This is the link of a robot wrist that swings between two fork cheeks 56 mm apart and holds the motor of the last axis, 40 mm square and 84 mm long. On the swing axis, a reducer joins one side with a 24 mm spigot 4 mm long and six M4 screws on a 36 mm circle, and a hollow journal of 18 mm bore joins the other with a 24 mm spigot 8 mm long and three M4 on the same circle, turned 30° from the six; the joint faces are 54 mm apart. The motor's carrier bolts on 112 mm out from that axis with four M4 at ±13 by ±30 mm and two 4 mm dowels at ±30 mm, the motor reaching back inside, and its leads leave through the journal. The drive gives 57 Nm at peak, a 4 mm gauge pin must find the zero position, and 12 are built a year.

Reducer and journal must share one axis, or the bearing fights the reducer. One 24 mm bore right through the block centres both spigots.

The block is 6061-T6, milled in four set-ups, from both sides, the motor's end and the rim: 54 mm wide, which leaves 1 mm to each cheek, 76 mm high and rounded to 38 mm about the swing axis, so it turns in the fork without corners. A 46 mm square pocket, 90 mm deep, gives the motor 3 mm all round and 6 mm behind. It leaves side walls of 4 mm. At 57 Nm the hollow section sees under 2 MPa.

From the pocket an 18 mm bore leads the cables to the swing axis and out through the journal. Two of the reducer's screw bores cut 4 mm into it. Left sharp, the edges there, at its mouth in the pocket and where it meets the 24 mm bore would chafe the leads, so all of them are rounded by at least 0.5 mm, by hand with a burr once the block is milled.

The reducer's six screws go in from the journal's side, down 8 mm bores, and clamp 12 mm of metal. The journal's three threads lie between them. Outer edges are rounded 8 mm, and a 4 mm hole in the rim takes the gauge.

CAD program (CadQuery, mm):

```python
"""Wrist housing."""

import math
import cadquery as cq

PITCH = {4: 0.7}
CLEAR = {4: 4.5}
SMALL_DOWEL = (4, 16)
ZERO_PIN = (4, 8)  # at an axis's zero, a gauge with two pins enters a reamed hole in each of its links
LEAD = 0.5
OUT_PCD, OUT_BOLTS = 36, 6  # flat strain wave reducer, size 20, with input shaft, 100:1
MOTOR_WINDOW = (46, 8.5)
WRIST_BORE = 24
TRUNNION_BORE = 18
CHAFE_ROUND = 0.5  # on the edges that the motor's leads touch
WRIST_R, WRIST_HALF, WRIST_NECK, WRIST_POCKET = 38, 27, 112, 90
WRIST_ROUND, WRIST_BOLT_SEAT = 8, -WRIST_HALF + 12


def core_drill(size):
    return math.ceil((size - PITCH[size]) * 10 - 1e-6) / 10


def tapped(places, size, depth):
    """Blind threads; the tap drill goes four pitches further."""
    thread = places.circle(size / 2).extrude(-depth)
    drill = places.circle(core_drill(size) / 2).extrude(-depth - 4 * PITCH[size])
    return thread.union(drill)


nose = cq.Workplane("YZ", origin=(WRIST_NECK, 0, 0))
flank = cq.Workplane("XZ", origin=(0, -WRIST_HALF, 0))

part = (
    cq.Workplane("XZ")
    .moveTo(0, -WRIST_R)
    .lineTo(WRIST_NECK, -WRIST_R)
    .lineTo(WRIST_NECK, WRIST_R)
    .lineTo(0, WRIST_R)
    .threePointArc((-WRIST_R, 0), (0, -WRIST_R))
    .close()
    .extrude(WRIST_HALF, both=True)
    .faces("<Y or >Y")
    .edges("not >X")
    .fillet(WRIST_ROUND)
)

# Twist motor, its leads, and the bend's bolts and trunnion
pocket = nose.rect(MOTOR_WINDOW[0], MOTOR_WINDOW[0]).extrude(-WRIST_POCKET).edges("|X").fillet(MOTOR_WINDOW[1])
part = part.cut(pocket)
part = part.cut(nose.circle(TRUNNION_BORE / 2).extrude(-WRIST_NECK))
part = part.cut(nose.rarray(1, 60, 1, 2).circle(SMALL_DOWEL[0] / 2).extrude(-SMALL_DOWEL[1] / 2 - 2))
part = part.cut(tapped(nose.rarray(26, 60, 2, 2), 4, 11))

# The bore has a lead-in at each end, and its seam clear of the cable bore's rounded edges
wrist_bore = (
    cq.Workplane("XY")
    .polyline(
        [
            (0, -WRIST_HALF),
            (-WRIST_BORE / 2 - LEAD, -WRIST_HALF),
            (-WRIST_BORE / 2, -WRIST_HALF + LEAD),
            (-WRIST_BORE / 2, WRIST_HALF - LEAD),
            (-WRIST_BORE / 2 - LEAD, WRIST_HALF),
            (0, WRIST_HALF),
        ]
    )
    .close()
    .revolve(360, (0, 0), (0, 1))
)
part = part.cut(wrist_bore)
part = part.cut(tapped(flank.polarArray(18, 60, 360, 3), 4, 13))

zero_hole = (
    cq.Workplane("XY", origin=(0, -10, WRIST_R - ZERO_PIN[1]))
    .circle(ZERO_PIN[0] / 2)
    .extrude(ZERO_PIN[1] + 3)
)
part = part.cut(zero_hole)

# each bore's seam looks outward, clear of the cable bore
output_bolts = flank.polarArray(OUT_PCD / 2, 180 / OUT_BOLTS, 360, OUT_BOLTS)
part = part.cut(output_bolts.circle(8 / 2).extrude(WRIST_BOLT_SEAT - WRIST_HALF))
part = part.cut(output_bolts.circle(CLEAR[4] / 2).extrude(-2 * WRIST_HALF))


def on_cable_bore(edge):
    middle = edge.positionAt(0.5)
    return edge.geomType() != "LINE" and abs(math.hypot(middle.y, middle.z) - TRUNNION_BORE / 2) < 0.01


# Every edge of the cable bore: at the pocket, at the two screw bores and at the 24 mm bore
result = part.edges().filter(on_cable_bore).fillet(CHAFE_ROUND)
```
